A robot vacuum finds its station by three infrared beams, and tells left from right by which of them it sees. Design the piece that holds the three lamps and shapes their light.

- Beam directions: straight ahead and 22 degrees to either side, from one common centre. Each should spread by about 15 degrees to either side of its axis.
- Lamps: standard 5 mm, 8.6 long with a domed tip, put in from below before the piece is mounted.
- It stands on a flat plastic duct, in a shallow raised edge that follows a ring sector: radii 20 and 40 mm about the common centre, 66 degrees wide.
- Lamp axes 9 mm above the duct. The station's front passes infrared from 9 below the duct's top to 20 above it.
- No light may leak from one beam into the next.
- Dry, indoors, no load.
- 50,000 a year.

Bare lamps spread too widely to tell left from right, so each gets a dark cell with a slit in front. The piece is a hood in black ABS that fills the ring sector. Two inner walls divide it into three cells, and the duct closes them from below.

The slit sets the spread. It's 3 mm wide at the lamp's height, and the lamp's dome starts 15 mm behind the outer face. The widest ray runs from one edge of the lamp past the far edge of the slit: (2.5 + 1.5) / 15, or 15 degrees. Neighbouring beams overlap between 7 and 15 degrees, so the robot sees two of them when it's slightly off the middle.

Each lamp sits in a round-topped notch in the inner wall, open at the bottom, so it slides up into place and is glued. Under the lamp that leaves a gap of 6.5 mm down to the duct, and the raised edge covers only the lowest 3. Through the other 3.5 mm, stray light could get out and into the next cell, which the brief forbids. So the lamps are fixed with black hot-melt glue, which also fills each gap right down to the hood's lower edge, before the hood is glued to the duct. The glue is pressed flush with the wall while it's warm, or the hood wouldn't go down into the raised edge. Glue and ABS are both coloured with carbon black, since some black dyes let infrared through. Slits and notches widen downward by about 3 degrees a side. The mould's core can fill them as it comes up from below, and no slide is needed.

The model, in build123d:

```python
"""Beacon holder. Straight ahead is -y; the common centre lies at x = 0, y = 238, and the duct's top at z = 44."""

import math
from functools import cache
from build123d import *

DRAFT = 0.6
THIN = 1.8
CORNER_R = 1.1
WINDOW_DRAFT = 3.5


def polar(r, angle, centre=(0, 0)):
    return centre[0] + r * math.cos(math.radians(angle)), centre[1] + r * math.sin(math.radians(angle))


def slope(angle):
    return math.tan(math.radians(angle))


PORT_H = 20
PORT_Z = 32
CHANNEL_Z = (PORT_Z - PORT_H / 2, PORT_Z + PORT_H / 2)
BEACON_AT = (0, 238)
BEACON_R = (20, 40)
BEACON_Z = 53
BEACON_SPLAY = 22
BEACON_SLIT = 3
CUT = Mode.SUBTRACT
ASIDE = Mode.PRIVATE


def poly(*points, r=0):
    area = sum(a[0] * b[1] - a[1] * b[0] for a, b in zip(points, points[1:] + points[:1]))
    face = Face(Wire.make_polygon(points if area > 0 else points[::-1]))
    return Sketch([face.fillet_2d(r, face.vertices()) if r else face])


def rect(x0, x1, y0, y1, r=0):
    return poly((x0, y0), (x1, y0), (x1, y1), (x0, y1), r=r)


def hull(*circles):
    """The outline of a band drawn round circles (x, y, r), given anticlockwise."""
    leave = []
    for (x0, y0, r0), (x1, y1, r1) in zip(circles, circles[1:] + circles[:1]):
        leave.append(math.degrees(math.atan2(y1 - y0, x1 - x0) - math.acos((r0 - r1) / math.hypot(x1 - x0, y1 - y0))))
    with BuildSketch(mode=ASIDE) as s:
        with BuildLine():
            for k, (x, y, r) in enumerate(circles):
                start, after = leave[k - 1], circles[(k + 1) % len(circles)]
                CenterArc((x, y), r, start, (leave[k] - start) % 360)
                Line(polar(r, leave[k], (x, y)), polar(after[2], leave[k], after))
        make_face()
    return s.sketch


def sector(r0, r1, a0, a1, centre=(0, 0)):
    """Part of a ring, between two angles from straight ahead, -y."""
    inner, outer = ([polar(r, a - 90, centre) for a in (a0, (a0 + a1) / 2, a1)] for r in (r0, r1))
    with BuildSketch(mode=ASIDE) as s:
        with BuildLine():
            ThreePointArc(*outer)
            Line(outer[2], inner[2])
            ThreePointArc(*inner[::-1])
            Line(inner[0], outer[0])
        make_face()
    return s.sketch


class Pad(BasePartObject):
    """An outline extruded from z0 to z1 over its plane; it narrows toward z1 by the draft."""

    def __init__(self, outline, z0, z1, draft=DRAFT, plane=Plane.XY, mode=Mode.ADD):
        way, solids = Vector(0, 0, math.copysign(1, z1 - z0)), []
        for face in outline.faces():
            solid = Solid.extrude(Pos(0, 0, z0) * face, (0, 0, z1 - z0))
            if draft:
                solid = solid.draft([f for f in solid.faces() if abs(f.normal_at().Z) < 0.5], Plane((0, 0, z0), z_dir=way), draft)
            solids.append(plane.location * solid)
        super().__init__(Part(Compound(solids).wrapped), mode=mode)


class Slab(Pad):
    """An extrusion without draft."""

    def __init__(self, outline, z0, z1, plane=Plane.XY, mode=Mode.ADD):
        super().__init__(outline, z0, z1, 0, plane, mode)


class Pocket(BasePartObject):
    """A Pad that is cut away, with a round corner between its walls and its floor at z1."""

    def __init__(self, outline, z0, z1, draft=DRAFT, r=CORNER_R, mode=CUT):
        with BuildPart(mode=ASIDE) as room:
            Pad(outline, z0, z1, draft)
            fillet(room.edges().group_by(Axis.Z)[0 if z1 < z0 else -1], r)
        super().__init__(room.part, mode=mode)


ALONG_Y = Plane.XZ  # outlines in (x, z), extruded along -y
BEACON = sector(*BEACON_R, -1.5 * BEACON_SPLAY, 1.5 * BEACON_SPLAY, BEACON_AT)
BEAMS = [Pos(*BEACON_AT) * Rot(0, 0, k * BEACON_SPLAY) for k in (-1, 0, 1)]


def beacon_windows():
    """Each cell's slit, and the notch for its emitter; black hot-melt glue fills the notch below the emitter."""
    (r0, r1), low, top = BEACON_R, CHANNEL_Z[1] + 2, BEACON_Z + 3
    edge = [(BEACON_SLIT / 2 + (BEACON_Z - z) * slope(WINDOW_DRAFT), z) for z in (low, top)]
    with BuildPart(mode=ASIDE) as windows:
        with Locations(*BEAMS):
            Slab(poly(*edge, *[(-x, z) for x, z in edge[::-1]]), r1 - 4, r1 + 2, ALONG_Y)
            Slab(hull((0, BEACON_Z, 2.55), (0, low, 3.02)), r0 - 2, r0 + 4, ALONG_Y)
    return windows.part


@cache
def make_beacon_holder():
    """Three cells, each with an emitter and a slit: the middle beam lies within 15 degrees of the centre line, the left and right ones from 7 to 37."""
    (r0, r1), low, roof = BEACON_R, CHANNEL_Z[1] + 2, BEACON_Z + 4
    with BuildSketch() as cells:
        add(sector(r0 + THIN, r1 - THIN, -1.5 * BEACON_SPLAY, 1.5 * BEACON_SPLAY, BEACON_AT))
        for k, wall in ((-1.5, THIN), (-0.5, 0.7), (0.5, 0.7), (1.5, THIN)):
            with Locations(Pos(*BEACON_AT) * Rot(0, 0, k * BEACON_SPLAY)):
                add(rect(-wall, wall, -r1, 0), mode=CUT)
        fillet(cells.vertices(), CORNER_R + 0.2)
    with BuildPart() as holder:
        Pad(BEACON, low, roof + THIN)
        Pocket(cells.sketch, low, roof)
        add(beacon_windows(), mode=CUT)
    return holder.part


result = make_beacon_holder()
```
